First gear of an enclosed two-stage reduction in a meat grinder, on the motor's shaft.

From the shoulder of the motor shaft:
- Shaft 19 mm across and 40 mm long beyond a 25 mm shoulder, with a 6 × 6 × 30 mm key sunk 3.5 mm, and an M6 thread in its end. A washer 25 mm across clamps the gear.
- Mating wheel: 68 teeth, module 1.5, 20 degree spur, 15 mm wide, from 19.5 to 34.5 mm. Centre distance 69 mm.
- 10.2 N m at 1,400 rpm, both directions, with stalls of 2.5 times that.
- Runs in gear oil.
- 3,000 a year.

Centres of 69 mm and a 68-tooth wheel leave 24 teeth for this gear, 36 mm on the pitch circle. The tooth force is 10.2 N m / 18 mm = 570 N, and over the wheel's 15 mm that gives about 75 MPa at the root. Even 190 MPa in a stall is easy for case-hardened 16MnCr5, which I choose mainly for wear: this is the fastest gear in the train.

The wheel starts 19.5 mm from the shoulder, so a plain hub 18.5 mm long fills the distance. It is 30 mm across, under the 32.25 mm tooth root, so the hob runs out freely over it. The teeth are 22 mm wide and overlap the wheel at both ends. They bring the whole gear to 40.5 mm, half a millimetre longer than the shaft, so the washer clamps the gear and not the shaft's end.

The keyway's corners leave 2.3 mm of steel in the hub. The bore is ground after hardening.

The model, in FreeCAD:

```python
"""Motor pinion. The motor shaft's shoulder is at z = -18.5, and z points toward the shaft's end."""

import FreeCAD as App
import Part
from FreeCAD import Vector
from math import acos, cos, degrees, pi, radians, sin, tan

FIRST_MODULE = 1.5
BACKLASH = 0.1
MOTOR_TEETH = 24
PINION_W = 22
PINION_HUB_D = 30
PINION_HUB = 18.5
MOTOR_SHAFT = 19
MOTOR_KEY = (6, 6, 30, 3.5)


def polar(r, angle):
    return Vector(r * cos(radians(angle)), r * sin(radians(angle)), 0)


def tangent_arc(start, tangent, end):
    """Arc from start to end that leaves start along the unit vector tangent."""
    chord = end - start
    bisector = tangent + chord / chord.Length
    middle = start + bisector * (chord.Length / bisector.dot(bisector))
    return Part.Arc(start, middle, end).toShape()


def gear_outline(module, teeth):
    """Involute spur teeth, 20 degrees, with one tooth on x."""
    pitch = module * teeth / 2
    base, tip, root = pitch * cos(radians(20)), pitch + module, pitch - 1.25 * module
    start = max(base, root + 0.35 * module)

    def half(r):
        a = acos(base / r)
        return degrees((pi * module / 2 - BACKLASH) / (2 * pitch) + tan(radians(20)) - radians(20) - tan(a) + a)

    radii = [start + (tip - start) * k / 4 for k in range(5)]
    foot = half(start) + degrees(0.25 * module / root)
    curve = Part.BSplineCurve()
    curve.interpolate([polar(r, half(r)) for r in radii])
    flank = [
        curve.toShape(),
        tangent_arc(polar(start, half(start)), polar(-1, half(start)), polar(root, foot)),
    ]
    tip_arc, root_arc = [
        Part.Arc(*[polar(r, a) for a in (a0, (a0 + a1) / 2, a1)]).toShape()
        for r, a0, a1 in ((tip, -half(tip), half(tip)), (root, foot, 360 / teeth - foot))
    ]
    mirrored = [e.mirror(Vector(0, 0, 0), Vector(0, 1, 0)) for e in reversed(flank)]
    tooth = mirrored + [tip_arc] + flank + [root_arc]
    return Part.Wire(
        [e.rotated(Vector(0, 0, 0), Vector(0, 0, 1), 360 * k / teeth) for k in range(teeth) for e in tooth]
    )


def keyway_top(bore, key):
    return bore / 2 + key[1] - key[3] + 0.3


def chamfered_bore(d, z0, z1):
    r = d / 2
    return [
        Part.makeCylinder(r, z1 - z0, Vector(0, 0, z0)),
        Part.makeCone(r + 0.5, r, 0.5, Vector(0, 0, z0)),
        Part.makeCone(r, r + 0.5, 0.5, Vector(0, 0, z1 - 0.5)),
    ]


module = FIRST_MODULE
teeth = MOTOR_TEETH
width = PINION_W
bore = MOTOR_SHAFT
key = MOTOR_KEY
hub = PINION_HUB

wheel = Part.Face(gear_outline(module, teeth)).extrude(Vector(0, 0, width))
wheel = wheel.fuse(Part.makeCylinder(PINION_HUB_D / 2, hub, Vector(0, 0, -hub)))

for tool in chamfered_bore(bore, -hub, width):
    wheel = wheel.cut(tool)
wheel = wheel.cut(
    Part.makeBox(keyway_top(bore, key), key[0], hub + width, Vector(0, -key[0] / 2, -hub))
)

result = wheel.removeSplitter()
Part.show(result)
```
